Users wash the cloths of our window robot, so each cloth sits on a carrier that they pull off a spinning disc by hand. Design the carrier; we need 100,000 a year. Datum: the pad's axis, pane at z 0. The disc has 51 mm radius. Its skirt is 1.7 mm thick and ends at z 6.2, its plate's underside is at z 10.5 and its upper edge is at z 12.2. Inside the skirt, 48 evenly spaced radial ribs, 1.2 mm thick and pointed below, hang down to z 4.6 between radii 44 and 47.7. The robot's underside is at z 15. The cloth is a 3 mm thick bonnet of 70 mm radius with an elastic hem that closes to 57 mm. Inside the pad are 2,800 Pa of vacuum, which press it on the glass with 38 N and must not leak past the disc. The drive turns it with up to 2.4 N m. It must go on at any angle, without looking.

It has to snap, drive and seal at once, so I use ABS, which bends enough for snaps.

Only a 3 mm rim, out to 68.4 mm radius, bears on the cloth; the flange stands back. This puts the pressure far out and encloses a large area of vacuum. The cloth's hem closes over the flange.

The disc's skirt stands on a ledge inside a low collar, and suction presses that joint shut. Four fingers, 6.5 mm wide and 1 mm thick, rise from the ledge's edge. Their barbs lap the disc's upper edge by 0.7 mm and end at z 14.2, below the robot's underside.

Twelve teeth, 4.5 mm wide, stand between the ribs. Their gabled tops slide off a rib and turn the ring until it drops in. At 2.4 N m each carries about 4 N. Notches in the ledge would let the mould's core form the barbs' backs without slides, but their 4 mm² would pass about 0.16 l/s at 2,800 Pa, and the brief allows no leak. So the ledge is whole all round, and four slides in the mould's upper half, which draw inward by 1.5 mm, form the 0.9 mm barbs' backs over it. That makes the mould dearer.

The part in build123d (millimetres):

```python
"""Cloth ring."""

import functools
import math
from build123d import *

RIB = 1.2
DRAFT = 0.6  # degrees, on ribs and fingers
CLOTH_R = 70
CLOTH_T = 3
CLOTH_STRETCH = 1.4
DISC_R = 51
DISC_TOP = 12.2
KEY_RIBS = 48
RING_R, RING_UNDER, RING_TOP, RING_RIBS = CLOTH_R - CLOTH_T + CLOTH_STRETCH, 4.6, 6.2, 24
RIM_W = 3  # the rim alone bears on the cloth: disc and ribs stand back from it
SEAT_R = DISC_R - 2.4  # inner edge of the ledge that the disc's skirt stands on
TEETH, TOOTH_W, TOOTH_R, TOOTH_Z = 12, 4.5, (45.8, SEAT_R + 0.2), (7, 10.1)  # heights of the gable's eaves and ridge
COLLAR_R, COLLAR_T, COLLAR_TOP = DISC_R + 0.15, 1.4, 10.5
FINGERS, FINGER_W, FINGER_T, FINGER_TOP, SLIT = 4, 6.5, 1, 14.2, 1.2
BARB, BARB_W, BARB_Z, BARB_RISE = 0.9, 4.5, DISC_TOP - 0.05, 0.3  # it laps the disc by 0.7, and its back stands at 72 degrees to the pull


def outline(corners, plane=Plane.XZ):
    """A closed outline; a corner's third number rounds it."""
    with BuildSketch() as sketch:
        with BuildLine():
            Polyline(*[corner[:2] for corner in corners], close=True)
        make_face()
        for x, y, *rounding in corners:
            if rounding:
                fillet(sketch.vertices().sort_by_distance((x, y, 0))[0], rounding[0])
    return plane * sketch.sketch


def turned(corners):
    with BuildPart() as part:
        revolve(outline(corners), Axis.Z)
    return part.part


def lean(height, angle=DRAFT):
    return abs(height) * math.tan(math.radians(angle))


def block(x, y, root, tip, draft=DRAFT):
    """A drafted rib or pad that spans x and y at its tip."""
    grow = 2 * lean(tip - root, draft)
    with BuildPart() as part:
        with BuildSketch(Plane((sum(x) / 2, sum(y) / 2, root), x_dir=(1, 0, 0), z_dir=(0, 0, tip - root))):
            Rectangle(abs(x[1] - x[0]) + grow, abs(y[1] - y[0]) + grow)
        extrude(amount=abs(tip - root), taper=draft)
    return part.part


def across(width, centre=0):
    return centre - width / 2, centre + width / 2


def gabled(section, r):
    """A rib or tooth along +x, between two radii; section: half of its corners (y, z), from the root on."""
    with BuildPart() as part:
        extrude(outline([*section, *[(-y, z) for y, z in section[::-1]]], Plane.YZ.offset(r[0] - 1)), r[1] - r[0] + 2, dir=(1, 0, 0))
        add(block(r, across(2 * TOOTH_W), section[0][1], section[-1][1]), mode=Mode.INTERSECT)
    return part.part


def by_finger(corners, width):
    """A turned section, cut down to a width at the finger on +x."""
    with BuildPart() as part:
        add(turned(corners))
        add(block((DISC_R - 6, DISC_R + 6), across(width), RING_UNDER - 1, FINGER_TOP + 1), mode=Mode.INTERSECT)
    return part.part


@functools.cache
def make_cloth_ring():
    """The fingers bend by 2.3 %. It goes on with about 30 N, holds about 50 N, and is peeled off by its rim."""
    inside = lambda z: COLLAR_R + lean(z - RING_TOP)
    collar, finger = COLLAR_R + COLLAR_T, COLLAR_R + FINGER_T
    with BuildPart() as ring:
        # Rim, flange, the ledge for the disc's skirt, and the collar with its lead-in
        revolve(outline([
            (SEAT_R, RING_UNDER), (RING_R - RIM_W - 0.1, RING_UNDER), (RING_R - RIM_W, CLOTH_T), (RING_R, CLOTH_T, 1), (RING_R, RING_TOP, 1), (collar + 0.1, RING_TOP), (collar, COLLAR_TOP),
            (inside(COLLAR_TOP) + 0.6, COLLAR_TOP), (inside(COLLAR_TOP - 1.2), COLLAR_TOP - 1.2), (COLLAR_R, RING_TOP), (SEAT_R, RING_TOP)]), Axis.Z)
        with PolarLocations(0, RING_RIBS, 7.5):
            add(block((COLLAR_R + 0.8, RING_R - 1.5), across(RIB), RING_UNDER + 0.5, RING_UNDER - 0.6))
        # Gabled teeth turn the ring until they drop between the disc's ribs, and drive it
        with PolarLocations(0, TEETH, 2.5 * 360 / KEY_RIBS):
            add(gabled([(TOOTH_W / 2, RING_UNDER), (TOOTH_W / 2 - 0.03, TOOTH_Z[0]), (0.1, TOOTH_Z[1])], TOOTH_R))
        # Slides in the mould, which draw inward, form the barbs' backs, so that the ledge stays whole and tight
        with PolarLocations(0, FINGERS):
            add(block((DISC_R - 2, collar + 1), across(FINGER_W + 2 * SLIT), FINGER_TOP, RING_TOP), mode=Mode.SUBTRACT)
            add(by_finger([(COLLAR_R, RING_TOP), (finger + 0.05, RING_TOP), (finger - 0.03, FINGER_TOP), (inside(FINGER_TOP), FINGER_TOP)], FINGER_W))
            add(by_finger([(COLLAR_R, BARB_Z), (finger - 0.3, BARB_Z), (finger - 0.3, FINGER_TOP), (COLLAR_R - 0.15, FINGER_TOP), (COLLAR_R - BARB, BARB_Z + BARB_RISE)], BARB_W))
    return ring.part


result = make_cloth_ring()
```
